One upper corner of a welded steel oil tank has to be fastened to the bulkhead in front of it. The bulkhead is 4 mm sheet and stands 16 mm from the tank's end face.

Measure sideways from the tank's vertical edge, positive over the tank. The bulkhead has two 9 mm holes for M8 × 16 screws, at -92 and +22 mm, both 18 mm below the tank's top. So one lies well outside the tank. A gauge window in the bulkhead begins at +50 mm; stay out of it.

The full tank weighs about 60 kg. A 5 g shock, shared by six screws, puts 0.5 kN on each, in any direction. The screws go in from the far side of the bulkhead, with no reach behind. Quantity: 40 a year.

A 16 mm thick bar fills the gap exactly, so the bulkhead is pulled flat against it and doesn't bend. Thick bar also gives the threads directly: an M8 × 16 screw passes the 4 mm sheet and has 12 mm left in the steel, with no nut to hold.

The bar is S235, laser cut to 148 × 26 mm and welded to the tank's end. It runs from -106 to +42 mm. That gives 42 mm of overlap for the welds and stays 8 mm short of the gauge window.

The outer screw hangs 92 mm beyond the tank's edge. Its 0.5 kN makes 46 N m there, and across the bar's thin direction the section modulus is 26 × 16² / 6 = 1,109 mm³, so the stress is 41 MPa. The corners are rounded to 6 mm for the coating.

The model, in CadQuery:

```python
"""Tank ear. x runs sideways, with the tank's vertical edge at x = 10; y runs up, with the tank's top at y = 1020; z = 0 lies on the tank's end face."""

import cadquery as cq

EAR_SCREWS = [(-82, 1002), (32, 1002)]
BOSS_L = 16

(y0, z), (y1, _) = EAR_SCREWS

result = (
    cq.Workplane("XY", origin=(y0 - 14, z - 13, 0))
    .box(y1 + 20 - (y0 - 14), 2 * 13, BOSS_L, centered=False)
    .edges("|Z")
    .fillet(6)
    .cut(cq.Workplane("XY").pushPoints(EAR_SCREWS).circle(8 / 2).extrude(BOSS_L))
)
```
